- Lever that turns a spectrophotometer's grating. Wavelength is 1566 sin θ nm; one motor step is 0.087 nm.
- Datum: the shaft's axis and its collar's top. The 8 mm shaft stands 7.5 mm above the collar, with a flat 3.5 mm behind the axis.
- A 5 x 18 mm dowel pin, 90 mm left, bears on a carriage 13 to 18 mm up.
- A spring pulls forward with 3.6 to 6.2 N on an M3 post 45 mm left.
- The grating's holder stands 1 mm above the arm on three screw tips: 11 mm left and right, 4 mm in front, and one 13 mm in front. Two M3 screws, 4 mm left and right and 7.5 mm in front, pull it down.
- Home switch: its slot, 23 to 33 mm from the axis and from 1.5 mm below to 3.5 mm above the collar, must be blocked near θ = 0, opposite the pin.
- Swing: -2 to 46°. Dry; 2,000 a year.

Any change in this arm's bending shows up as a wavelength error, so stiffness sets its section. I mill it from 6061-T6 plate and anodise it black against stray light.

The arm is 12 mm wide and 8 mm thick, so I = 8 x 12³ / 12 = 1152 mm⁴. With the spring halfway between shaft and pin, 6.2 N turns the hub end by 6.2 x 90² / (16 x 69,000 x 1152) = 0.00004 rad. That is 0.06 nm, less than one motor step.

The 8 mm thickness also gives the pin a long press fit, in a 4.98 mm hole, and leaves 2 mm above and below the M4 set screw that bears on the shaft's flat.

The hub widens to 30 x 25 mm, to put metal under all three screw tips. Opposite the pin, a tongue 2 mm thick reaches 31 mm from the axis into the home switch. Because it is part of the arm, wear in the drive can't shift the home position.

CAD program (OpenSCAD, mm):

```openscad
// Sine arm.

$fn = 96;

ARM = 90;
ARM_T = 8;
ARM_ANCHOR = 45;
ARM_HUB = 15;
PIN_D = 5;
HOLDER_HOLES = [[-4, -7.5], [4, -7.5]];
SHAFT_D = 8;

FLAG_T = 2;
FLAG_W = 4;
FLAG_END = 31;
FLAG_R = 3.5;
ARM_R = 4;
eps = 0.01;

// Round holes about the XY plane: 12 to each side.
module holes(points, d) {
    for (p = points)
        translate(p) cylinder(d = d, h = 24, center = true);
}

module arm_outline() {
    // inner corners, then outer corners
    offset(r = -ARM_R) offset(delta = ARM_R)
        offset(r = ARM_R) offset(delta = -ARM_R)
            polygon([
                [ARM_HUB, -ARM_HUB], [ARM_HUB, 10], [-ARM_HUB, 10], [-22, 6],
                [-ARM - 6, 6], [-ARM - 6, -6], [-24, -6], [-ARM_HUB, -ARM_HUB]
            ]);
}

// The flag, with a root inside the hub for its fillets to run into.
module flag_outline() {
    root = FLAG_W + 2 * FLAG_R + 0.5;
    offset(r = -FLAG_R) offset(delta = FLAG_R) {
        translate([ARM_HUB - 5, -root / 2]) square([5, root]);
        translate([ARM_HUB - 5, -FLAG_W / 2]) square([FLAG_END - ARM_HUB + 5, FLAG_W]);
    }
}

module arm() {
    difference() {
        union() {
            linear_extrude(ARM_T) arm_outline();
            linear_extrude(FLAG_T) flag_outline();
        }
        holes([[0, 0]], SHAFT_D);
        holes([[-ARM, 0]], PIN_D - 0.02);
        holes(concat(HOLDER_HOLES, [[-ARM_ANCHOR, 0]]), 3);
        translate([0, 10 + eps, ARM_T / 2])
            rotate([90, 0, 0]) cylinder(d = 4, h = 10 + eps);
    }
}

arm();
```
